Our linear axes are measured by a magnetic read head that hangs through the carriage plate, close over a tape. What's missing is the piece that it hangs from.

All sizes are from the middle of the opening in the carriage plate, which is 24 mm across and 52 mm along the travel. The carriage has two M5 threads, 33 mm either way along the travel, with thin shims on top that set the reading gap. The head has two M4 threads, 14 mm either way, and hangs on 8 mm sleeves with screws from above. Its 4 mm lead comes straight up in the middle, with a plug on its end, and sits in a slit grommet with a 7 mm groove. Head and holder must lift out together for cleaning. The load is only the drag of the wipers. 120 a year.

Nothing here needs height or a bend, so it is a flat plate, laser-cut from 3.04 mm S235 and zinc plated. Flatness is what counts, since the head takes its angle from this plate.

It measures 32 x 80 mm. That covers the opening by 4 mm at each side and 14 mm at each end, which gives the shims a seat round the M5 screws. The 4.5 mm holes for the head and the 5.5 mm holes for the carriage lie on one line, so the head hangs centrally under its fixings.

The lead's plug won't pass a 7 mm hole. So the hole is a slot, open to one long edge and ending in the middle: the lead goes in from the side and its grommet follows. Between the slot and each M4 hole 8.25 mm of steel remains.

CAD program (CadQuery, mm):

```python
"""Head plate."""

import cadquery as cq

STEEL_T = 3.04
HEAD_HOLES = 28
HEAD_PLATE = (32, 80)
HEAD_PLATE_HOLES = 66
LEAD_HOLE = 7
END_CORNER = 4
CLEAR = {3: 3.4, 4: 4.5, 5: 5.5, 6: 6.6, 8: 9, 10: 11}


def row(count, pitch, first=None):
    """Places at an even pitch, centred on 0 unless the first is given."""
    first = -(count - 1) * pitch / 2 if first is None else first
    return [first + k * pitch for k in range(count)]


def make_head_plate():
    """The read head hangs from it through the carriage plate, and lifts out with it."""
    plate = (
        cq.Workplane("XY")
        .box(*HEAD_PLATE, STEEL_T, centered=(True, True, False))
        .edges("|Z")
        .fillet(END_CORNER)
        .faces(">Z")
        .workplane(origin=(0, 0, 0))
        .pushPoints([(-HEAD_PLATE[0] / 2, 0)])
        .slot2D(HEAD_PLATE[0] + LEAD_HOLE, LEAD_HOLE)
        .cutThruAll()
    )
    for screw, pitch in ((4, HEAD_HOLES), (5, HEAD_PLATE_HOLES)):
        plate = (
            plate.faces(">Z")
            .workplane(origin=(0, 0, 0))
            .pushPoints([(0, s) for s in row(2, pitch)])
            .hole(CLEAR[screw])
        )
    return plate


result = make_head_plate()
```
